Steel capillaries leave our solvent pump through its front panel, and each needs a neat guide there. The panel is painted steel, 1.5 mm thick, with a 7.2 mm hole for each tube. Rows of holes are 22 mm apart.

The tube is 1.6 mm in diameter and arrives already bent: a right-angle elbow of 3.2 mm centre-line radius must be fed through the guide from behind. Afterwards the user draws the tube forward and swings it to part a coupling. The guide carries no pressure and only hand loads, but solvent may drip on it. It must not turn loose or scratch the paint around the hole. Seven go into each pump, 2,100 a year.

The elbow decides the inside. Halfway through a plain 3 mm bore 6.5 mm long, it would need about 3.9 mm of width. So the bush is hollow: 4.4 mm from the back, closing to 3 mm only at a lip about 0.6 mm long. The tube looks guided from the front, yet can tilt and swing.

An M7 × 0.75 thread passes the 7.2 mm hole and takes a thin panel nut behind. The neck is turned down to 6 mm through the panel's thickness, so the thread stops short of the head and the head seats flat. That leaves 0.8 mm of wall round the bore. A 9 mm head covers the hole and tapers to 3.5 mm at the tip.

At 2,100 a year it is bar-lathe work in free-cutting C360 brass, turned and threaded, then nickel-plated against drips.

The model, in FreeCAD:

```python
"""Tube bush."""

from math import radians, tan

import FreeCAD as App
import Part
from FreeCAD import Vector

SHEET = 1.5
TUBE_BUSH_D, TUBE_BUSH_TIP, TUBE_BUSH_H, TUBE_BUSH_BORE = 9, 3.5, 2.5, 3
TUBE_BUSH_THREAD, TUBE_BUSH_NECK, TUBE_BUSH_L, TUBE_BUSH_ROOM, TUBE_BUSH_ROOM_Z = 7, 6, 4, 4.4, 1.5  # M7 x 0.75

points = [
    (TUBE_BUSH_ROOM / 2, -TUBE_BUSH_L),
    (TUBE_BUSH_THREAD / 2 - 0.5, -TUBE_BUSH_L),
    (TUBE_BUSH_THREAD / 2, -TUBE_BUSH_L + 0.5),
    (TUBE_BUSH_THREAD / 2, 0.1 - SHEET),
    (TUBE_BUSH_NECK / 2, 0.1 - SHEET),
    (TUBE_BUSH_NECK / 2, 0),
    (TUBE_BUSH_D / 2, 0),
    (TUBE_BUSH_D / 2, 0.5),
    (TUBE_BUSH_TIP / 2, TUBE_BUSH_H),
    (TUBE_BUSH_BORE / 2, TUBE_BUSH_H),
    (TUBE_BUSH_BORE / 2, TUBE_BUSH_ROOM_Z + (TUBE_BUSH_ROOM - TUBE_BUSH_BORE) / 2 / tan(radians(59))),
    (TUBE_BUSH_ROOM / 2, TUBE_BUSH_ROOM_Z),
]
profile = Part.makePolygon([Vector(r, 0, z) for r, z in points + points[:1]])
bush = Part.Face(profile).revolve(Vector(0, 0, 0), Vector(0, 0, 1), 360)

result = bush
Part.show(result)
```
